The right rear arm of a folding drone is a moulded channel, open below, with motor wires inside. It needs a lid that also stiffens it.

Measured in mm from the hinge axis, with y along the arm, x outward and z up from the arm's flat lower edge:
- inner faces of the 0.9 ABS walls, 10 high at mid-length: x 6.15 at y 0 to 4.3 at y 86, and x -3.5 at y 0 to -4.5 at y 90;
- round pod at the end: inner radius 9.2 about (3.8, 92.3), with ledges at z 2.2;
- the thin hinge root ends at y 12.5 and must stay free;
- one screw boss, 3.4 across, at (1.8, 26), its face at z 2.6, for a thread-forming screw 1.7 x 5 with a head 3.2 across and 1.4 high;
- rotor thrust up to 1.4 N at the pod's centre, about 4 off the beam's middle, with vibration at 118 Hz and above;
- nothing below z 0, since the arm folds close to the ground;
- 30,000 a year, outdoors, as light as possible.

Thrust acts 4 mm off the beam, so it twists the arm by about 1.4 x 4 = 5.6 N·mm at full thrust. The open channel has a torsion constant near 7 mm⁴. Closed all round, the same section has 4 x 91² x 0.9 / 38 = about 780. The lid must therefore be bonded along its whole edge; clips would leave the section open.

I mould it in ABS, which can be solvent-bonded to an ABS arm. Bare ABS goes brittle in sunlight, so the outside is painted like the arm's, and the rim stays bare for the bond. The floor is 1.1 mm thick. A rim 1 mm thick and 2.2 mm high fits inside the walls with a 0.05 mm gap and gives the bond its area; in the pod it stops on the ledges.

One screw pulls the strip home during bonding. Its head sits in a recess 1.6 mm deep, so nothing stands below the arm. The pod's centre is 66 mm from this screw, so a fixture must press that end onto the ledges until the bond has set. The strip starts 0.2 mm past the hinge root.

The part in FreeCAD (millimetres):

```python
"""Arm cover right."""

import math
import FreeCAD as App
import Part
from FreeCAD import Vector

THIN = 1.0
ARM_WALL = 0.9
DRAFT = 1.0
CLEAR = 2.0
HEAD = 3.6
GLUE_GAP = 0.05
REAR = dict(motor=(3.8, 92.3), outer=((7.05, 0), (5.2, 86)), inner=((-4.4, 0), (-5.4, 90)), step=12.5, screw=26)
POD_R = 10.1
POD_BLEND = 2.0
COVER_FROM = 12.0
COVER_THICK = 1.1
COVER_CUP = 1.6
COVER_LIP = 2.2                             # height of the rim by which a cover is bonded into its arm


def lean(height, angle=DRAFT):
    return abs(height) * math.tan(math.radians(angle))


def post(x, y, root, tip, d, draft=0.6):
    """A drafted boss or recess, d across at its tip."""
    return Part.makeCone(d / 2 + lean(tip - root, draft), d / 2, tip - root, Vector(x, y, root))


def screw_cup(x, y, face, seat):
    """The counterbore and hole of a screw that is driven upward; its head bears at seat."""
    hole = Part.makeCylinder(CLEAR / 2, 3, Vector(x, y, seat))
    return post(x, y, face - 1, seat, HEAD).fuse(hole)


def beam_x(edge, y):
    (xa, ya), (xb, yb) = edge
    return xa + (xb - xa) * (y - ya) / (yb - ya)


def beam_middle(arm, y):
    return (beam_x(arm["outer"], y) + beam_x(arm["inner"], y)) / 2


def arm_plan(arm, inset, start, z):
    """Outline of beam and pod at height z, inset from the arm's outside."""
    up = Vector(0, 0, z)
    pod = Vector(*arm["motor"], 0)
    blend = POD_BLEND + inset
    reach = POD_R + POD_BLEND

    sides = []
    for name, side in (("outer", 1), ("inner", -1)):
        a, b = (Vector(x, y, 0) for x, y in arm[name])
        u = (b - a).normalize()
        n = Vector(u.y, -u.x, 0) * side     # away from the beam

        # centre of the blend between beam and pod
        base = a + n * POD_BLEND
        t = (pod - base).dot(u)
        foot = base + u * t
        centre = foot - u * math.sqrt(reach ** 2 - (pod - foot).Length ** 2)

        to_pod = (pod - centre).normalize()
        line = a - n * inset
        first = line + u * ((start - line.y) / u.y)
        on_beam = centre - n * blend
        middle = centre + (to_pod - n).normalize() * blend
        on_pod = centre + to_pod * blend
        sides.append([p + up for p in (first, on_beam, middle, on_pod)] + [to_pod])

    (a0, a1, a2, a3, a_dir), (b0, b1, b2, b3, b_dir) = sides
    crown = pod + (a_dir + b_dir).normalize() * (POD_R - inset) + up
    return Part.Wire([
        Part.LineSegment(a0, a1).toShape(),
        Part.Arc(a1, a2, a3).toShape(),
        Part.Arc(a3, crown, b3).toShape(),
        Part.Arc(b3, b2, b1).toShape(),
        Part.LineSegment(b1, b0).toShape(),
        Part.LineSegment(b0, a0).toShape(),
    ])


def build_cover(arm):
    """The strip that closes the arm from below. Bonded all along its rim, it makes a tube of the channel, stiff in twist"""
    inset = ARM_WALL + GLUE_GAP
    end = arm["step"] + 0.2
    cover = Part.makeLoft([arm_plan(arm, inset, end, 0),
                           arm_plan(arm, inset + lean(COVER_LIP), end, COVER_LIP)], True, True)

    trough = Part.Face(arm_plan(arm, inset + THIN, COVER_FROM, COVER_THICK)).extrude(Vector(0, 0, 2 * COVER_LIP))
    cover = cover.cut(trough)

    sx, sy, seat = beam_middle(arm, arm["screw"]) + 0.9, arm["screw"], COVER_CUP
    cover = cover.fuse(post(sx, sy, seat - COVER_CUP + THIN / 2, seat + THIN, HEAD + 1.8))
    cover = cover.cut(screw_cup(sx, sy, seat - COVER_CUP, seat))
    return cover.removeSplitter()


result = build_cover(REAR)
Part.show(result)
```
